A data cable's braid must be anchored on the metal tail of its plug. The tail is a tube split lengthwise into two halves. Distances run rearward from the plug's rear face, along the cable's axis.

- Tail: 7.0 mm across at the face, 6.0 from 0.5 mm on, with a barb 6.4 across from 7.0 to 7.4, ending at 8.0.
- Braid over the tail: 0.15 mm thick.
- Cable jacket: 6.5 mm across, starting at 9.0. The part waits on the jacket until the plug is shut, then slides forward.
- It holds a 90 N pull on the braid and keeps the tail's halves together.
- It steadies the jacket without crushing the signal pairs inside.
- Dry air, 0 to 70 °C; RoHS.
- 400,000 a year.

The part has to pass over everything first and grip afterwards, so it is a ductile tube that is crimped in place. I use annealed C260 brass, which is lead-free, 8 x 0.5 mm, sawn 12 mm long, tumbled and nickel plated. Its 7 mm bore clears the jacket by 0.25 mm a side and passes the braid on the barb, which measures 6.7.

The main crimp is 4.4 mm long and closes to a 6.2 mm bore, 7.3 mm outside. It lies ahead of the barb, so the sleeve cannot slip back over it. The gripped area is π × 6.2 × 4.4 = 86 mm²; at a friction of 0.3, 90 N needs 3.5 MPa. The same ring is to hoop the two halves. A bore the size of tail plus braid, 6.3 mm, would only touch the braid and leave no squeeze, so neither the 90 N nor the hooping would be assured. The crimp is 0.1 mm tighter, which presses the braid from 0.15 to 0.10 mm. The ring's 0.55 mm wall carries the 3.5 MPa at 3.5 × 3.1 / 0.55 = 20 MPa, well under the yield of annealed C260, about 100 MPa. Pull tests on the first crimps must show the 90 N.

A second waist at the rear end, wider at 6.3 in the bore, presses the jacket by only 0.1 mm a side.

The part in OpenSCAD (millimetres):

```openscad
// Crimp sleeve. Crimps the braid on the plug's tail, hoops the tail's halves together there, and grips the jacket lightly
//
// x runs forward, into the plug, whose rear face is at x = -10; the cable's axis lies at z = 4.1.

$fn = 96;

SEAM = 4.1;
BLOCK_X = -10;
TAIL_X = -18;
TAIL_D = 6;
BRAID_T = 0.15;
SQUEEZE = 0.05;  // the main crimp presses the braid by this much
JACKET_END = -19;
SLEEVE_X0 = -22.2;
SLEEVE_X1 = BLOCK_X - 0.2;
SLEEVE_D = 8;
SLEEVE_BORE = 7;
CRIMP_X0 = TAIL_X + 1.7;
CRIMP_X1 = -11.9;
CRIMP_BORE = TAIL_D + 2 * (BRAID_T - SQUEEZE);
CRIMP_D = sqrt(pow(CRIMP_BORE, 2) + pow(SLEEVE_D, 2) - pow(SLEEVE_BORE, 2));
GRIP_BORE = 6.3;  // light, on the 6.5 mm jacket
GRIP_D = sqrt(pow(GRIP_BORE, 2) + pow(SLEEVE_D, 2) - pow(SLEEVE_BORE, 2));

crimped = true;

// A round tube on the cable's axis, between outer and inner stations [x, diameter].
module turned(outer, inner) {
    stations = concat(outer, [for (i = [len(inner) - 1 : -1 : 0]) inner[i]]);
    translate([0, 0, SEAM])
        rotate([0, 90, 0])
            rotate_extrude()
                polygon([for (s = stations) [s[1] / 2, s[0]]]);
}

// Stations as long as the sleeve, with one waist ahead of the tail's barb and one, the grip, on the jacket.
function barrel(d, waist, grip) = [
    [SLEEVE_X1, d],
    [CRIMP_X1 + 0.5, d],
    [CRIMP_X1, waist],
    [CRIMP_X0, waist],
    [CRIMP_X0 - 0.5, d],
    [JACKET_END, d],
    [JACKET_END - 0.5, grip],
    [SLEEVE_X0, grip]
];

module sleeve() {
    turned(
        barrel(SLEEVE_D, crimped ? CRIMP_D : SLEEVE_D, crimped ? GRIP_D : SLEEVE_D),
        barrel(SLEEVE_BORE, crimped ? CRIMP_BORE : SLEEVE_BORE, crimped ? GRIP_BORE : SLEEVE_BORE)
    );
}

sleeve();
```
